- The core of a drone's rotor blade, for rotors that turn counter-clockwise. The outer skin is moulded over it in a second shot of the same plastic.
- Datum: the blade's pivot, x toward the tip.
- Finished root: 36 mm in diameter, 12 mm thick, with a 12.2 mm hole.
- Finished blade, thickness/chord in mm: 11/30 at x = 32; 9.5/77 at 130; 8/68 at 300; 5/48 at 490; tip at 593. Pitch is 12° at x = 130 and falls to 6° at the tip.
- The maker's filled plastics tend to sink or leave voids much above 4.5 mm, in either shot.
- The core must stay centred while the skin flows round it.
- The finished blade pulls 4.8 kN on its pivot at 2,550 rpm.
- Four per drone, 80,000 a year.

An 11 mm section in one shot would leave voids. This spar takes the middle out of it, so that the skin is a layer on each side.

It takes 38% of the blade's thickness, about 4.3 mm at the thickest, which leaves about 3.4 mm of skin above and below. It covers the chord from 6% to 66% and ends at x = 485, where the blade is only about 5 mm thick. The eye is 29 mm across and 4.4 mm thick, so the root's skin is 3.5 to 3.8 mm.

Eight pips of 3 mm reach both faces of the finished blade: three through the eye, on a 21 mm circle and 12 mm high, and five along the blade, at x = 130, 200, 300, 400 and 475. They touch the second mould and hold the spar in the middle of the blade's thickness there.

Pips from x = 130 to 400 alone would not keep it centred. The eye could slide on the mould's pin, right at the gate and 130 mm from the nearest pip, and the last 85 mm would be free as well: a few newtons would bend either of them 1 mm off the middle. The eye's pips leave the way in from the gate clear.

Smooth pips would still let the spar swing toward the leading or trailing edge. So each pip along the blade has a groove in its lower end, 1 mm wide and 0.5 mm deep, that fits over a small ridge in the second mould. It runs along x, because a hot spar is longer than a cold one. The skin's designer is asked for these five ridges, 0.9 mm wide at the foot and 0.4 mm high, and for room in the skin for all eight pips.

Glass-filled nylon bonds to its own kind, best if the spar goes in hot. It is gated at a small flat on the root, so that the fibres lie along the span, in line with the pull.

The part in CadQuery (millimetres):

```python
"""Spar CCW."""

import math
import cadquery as cq

ROTOR_D = 1270
PIVOT_R = 42
ROOT_H = 12
PIVOT_D = 12
BLADE = [(9, 13, -13, 11, 0, 0), (32, 15, -15, 11, 0, 0), (58, 20, -24, 10.5, 6, 0), (90, 25, -41, 10, 11, 1), (130, 27, -50, 9.5, 12, 1),
         (200, 27, -49, 9, 11, 1), (300, 24, -44, 8, 9.5, 1), (400, 21, -38, 6.6, 8, 1), (490, 17, -31, 5, 7, 1),
         (550, 14, -26, 3.6, 6, 1), (578, 9, -24, 2.8, 6, 1), (ROTOR_D / 2 - PIVOT_R, -2, -22, 1.8, 6, 1)]  # 12% thick, for stiffness in torsion
CAMBER, TRAILING_EDGE = 0.04, 0.8
SPAR_END, SPAR_SECTION, SPAR_EYE, SPAR_PIP = 485, (0.38, (0.06, 0.66), 1.2), (14.5, 4.4), 3  # a blade's first shot: its shares of thickness and chord, its rear edge
PIP_ROWS = [*BLADE[4:8], (475, 17.7, -32.2, 5.3, 7.2, 1)]  # the last lies between two of the blade's rows, near the spar's end
EYE_PIPS, PIP_GROOVE = 21, (1, 0.5)  # the circle of the eye's three pips; width and depth of the groove in the others
SIDES = (1, -1)


def aerofoil(row, hand, side, share=1, chord=(0, 1), edge=TRAILING_EDGE):
    """Points from the leading to the trailing edge; side 1 is the upper face, -1 the lower, 0 the camber line."""
    x, lead, trail, thick, pitch, z = row
    points = []
    for k in range(9):
        u = (k / 8) ** 2
        half = 1.54 * (share * thick - 0.2) * math.sqrt(u) * (1 - u) ** 1.5 + edge / 2 * u  # thickest at a quarter of the chord, where the lift acts
        v = chord[0] + (chord[1] - chord[0]) * u
        y = lead + (trail - lead) * v
        camber = 4 * CAMBER * min(pitch / 6, 1) * (lead - trail) * v * (1 - v)
        points.append(cq.Vector(x, hand * y, z + y * math.tan(math.radians(pitch)) + camber + side * half))
    return points


def blade_loft(hand, *shares):
    sections = []
    for row in BLADE:
        upper, lower = (aerofoil(row, hand, side, *shares) for side in SIDES)
        sections.append(cq.Wire.assembleEdges([
            cq.Edge.makeSpline(upper[::-1] + lower[1:], parameters=[float(i) for i in range(17)]),
            cq.Edge.makeLine(lower[-1], upper[-1]),
        ]))
    return cq.Workplane(obj=cq.Solid.makeLoft(sections))


def spar_loft(hand):
    return blade_loft(hand, *SPAR_SECTION).intersect(cq.Workplane("YZ").rect(200, 200).extrude(SPAR_END))


def blade_root(r, h):
    return (
        cq.Workplane("XZ")
        .polyline([(0, -h / 2), (r - 0.2, -h / 2), (r, 0), (r - 0.2, h / 2), (0, h / 2)])
        .close()
        .revolve(360, (0, 0, 0), (0, 1, 0))
        .rotate((0, 0, 0), (0, 0, 1), 180)
        .intersect(cq.Workplane("YZ", origin=(0.15 - r, 0, 0)).rect(4 * r, 4 * r).extrude(3 * r))  # flat for the gate
    )


def spar_pips(hand):
    """They hold the spar in the middle of the blade's thickness in the second mould."""
    return (
        cq.Workplane()
        .pushPoints([aerofoil(row, hand, 0)[4] for row in PIP_ROWS])
        .cylinder(2 * ROOT_H, SPAR_PIP / 2)
    )


hand = 1

eye_pips = cq.Workplane().polarArray(EYE_PIPS / 2, 0, 360, 3).cylinder(ROOT_H, SPAR_PIP / 2)

# ridges in the second mould keep the spar from swinging
grooves = (
    cq.Workplane()
    .pushPoints([aerofoil(row, hand, -1)[4] for row in PIP_ROWS])
    .box(SPAR_PIP + 1, PIP_GROOVE[0], 2 * PIP_GROOVE[1])
)

result = (
    blade_root(*SPAR_EYE)
    .union(spar_loft(hand))
    .union(spar_pips(hand).intersect(blade_loft(hand)))
    .union(eye_pips)
    .cut(grooves)
    .cut(cq.Workplane().cylinder(ROOT_H, (PIVOT_D + 0.2) / 2))
)
```
